- Closes the side opening through which a 26 kg battery is drawn out of a machine's tray.
- Datum: the tray's rear end and the top of its floor.
- The tray's wall is cut down to a lip 30 mm high, from the rear end to 269 mm forward; beyond that it is 140 mm high. The wall's outer face is flat from 8 mm above the floor upward.
- Tapped M5 holes in the lip: 20 and 240 mm forward, 19 mm up.
- The battery's hold-down strap comes down outside and needs an M5 thread 90 mm forward, 120 mm up.
- A 40 x 5 mm tab that holds the body shell must be welded on, centred 180 mm forward and 115.5 mm up.
- Sideways push of the battery: 130 N.
- Site dirt and splashes. 120 a year.

The cover has to come off with few tools and still restore the wall that was cut away. A flat plate screwed to the outside of the lip does it, and the strap's screw holds its upper edge, so two screws at the foot are enough against 130 N.

I make it of 5 mm mild steel. That gives the strap's M5 a thread one diameter deep without a nut, and a firm root for the shell's tab. The tab stands in a slot 0.15 mm over size, which places it before welding.

The plate starts 8 mm above the floor, where the tray's bend ends, so that it lies flat. It is 267 mm long, 2 mm short of the full wall, and 132 mm high to finish level with it. The screw holes are 6.6 mm for M5, which takes up the errors of a bent tray. All of it is laser-cut; only the strap's hole is tapped.

CAD program (CadQuery, mm):

```python
"""Battery cover. It comes off with the strap; the battery is then lifted over the lip and drawn out sideways. A shell tab is welded into its slot.

Drawn in side view from the machine's own origin, x forward and y up: the tray's rear end is x = -840, and the top of its floor is y = 120.
"""

import cadquery as cq

WELD_GAP = 0.15
CLEAR = {3: 3.4, 4: 4.5, 5: 5.5, 6: 6.6, 8: 9, 10: 11, 12: 13.5, 16: 17.5}  # ISO 273
FLOOR = 120
TRAY_ENDS = (-840, -250)
TRAY_TOP = 260
TRAY_THICK = 5
TRAY_BEND = 8
BULKHEADS = (-840, -571, -261)
LIP_Z = 139
COVER_SCREWS = (-820, -600)
SILL_MOUNTS = (-660, -480)
SILL_MOUNT_Z = 238
TAB = (40, 44, 5)
BATTERY = (260, 168, 211)
STRAP_X = -750
STRAP_SCREWS = (FLOOR + BATTERY[2] + 30, 240)

rear, front, foot = TRAY_ENDS[0], BULKHEADS[1] - 2, FLOOR + TRAY_BEND
cover = (
    cq.Workplane("XY", origin=(rear, foot, 0))
    .box(front - rear, TRAY_TOP - foot, TRAY_THICK, centered=False)
    .edges("|Z")
    .fillet(4)
    .faces(">Z")
    .workplane(origin=(0, 0, 0))
    .pushPoints([(SILL_MOUNTS[0], SILL_MOUNT_Z - TAB[2] / 2)])
    .rect(TAB[0] + WELD_GAP, TAB[2] + WELD_GAP)
    .cutThruAll()
    .faces(">Z")
    .workplane(origin=(0, 0, 0))
    .pushPoints([(x, LIP_Z) for x in COVER_SCREWS])
    .hole(CLEAR[6])
    .faces(">Z")
    .workplane(origin=(0, 0, 0))
    .pushPoints([(STRAP_X, STRAP_SCREWS[1])])
    .hole(5)
)

result = cover
```
